Semiconductor discs in a high-voltage switch only conduct well when pressed evenly, with 10 kN along their axis. Design the piece that passes this force from a pack of springs into the column of discs.

Working upward from the top face of the switch's foot:

- The foot is a 30 mm laminate plate with a 25.2 mm through hole on the column's axis.
- A steel washer, 4 mm thick with a 25 mm bore, lies on it.
- Four disc springs, 50 mm outside, 25.4 bore and 3 thick, stand on the washer. The pack is 16.4 mm high when free and 13.6 at 10 kN. Its top edge is the inner rim of the last spring.
- An aluminium heat sink comes next, with its flat underside at most 25 mm above the foot. A 3 mm pin sticks out of it by 2.5 mm, on the axis. The discs above have contact faces of 34 mm.

The springs must stay centred as the column warms and grows. Each switch has two columns, so 200 a year.

The pack needs a guide through its bore and a flat head on top, so I turn both as one mushroom-shaped pin from free-cutting steel, then blacken it.

The head is 34 mm across, the same as the discs' contact faces, and spreads 10 kN over about 900 mm²: 11 MPa on average. It is 5 mm thick, which puts the heat sink 22.6 mm above the foot. The inner rim of the top spring bears just outside the shank, well under the head.

The shank is 24.8 mm in diameter, so springs, washer and foot all slide on it. At 28 mm long it reaches 10.4 mm into the foot under load, and still 7.6 mm with the springs free. It therefore can't tilt out while the switch is being stacked. A 1 mm chamfer leads it in.

A 3.2 mm hole, 3 mm deep, in the head takes the heat sink's pin and holds the column on the springs' axis.

The part in FreeCAD (millimetres):

```python
"""Thrust pin. z = 0 is the underside of its head, 17.6 mm above the foot's top face at 10 kN."""

import FreeCAD as App
import Part
from FreeCAD import Vector

CHAMFER = 1
POLE_D = 34
PIN_HOLE = 3.2
PIN_SEAT = 3
THRUST_T, THRUST_D, THRUST_L = 5, 24.8, 28

# Guides a pack of disc springs and brings its force onto the axis of one column
head = Part.makeCylinder(POLE_D / 2, THRUST_T)
shaft = Part.makeCylinder(THRUST_D / 2, THRUST_L, Vector(0, 0, -THRUST_L))
foot_edges = [e for e in shaft.Edges if e.BoundBox.ZMax < -THRUST_L / 2]
shaft = shaft.makeChamfer(CHAMFER, foot_edges)
pin_hole = Part.makeCylinder(PIN_HOLE / 2, PIN_SEAT, Vector(0, 0, THRUST_T - PIN_SEAT))

result = head.fuse(shaft).cut(pin_hole).removeSplitter()
Part.show(result)
```
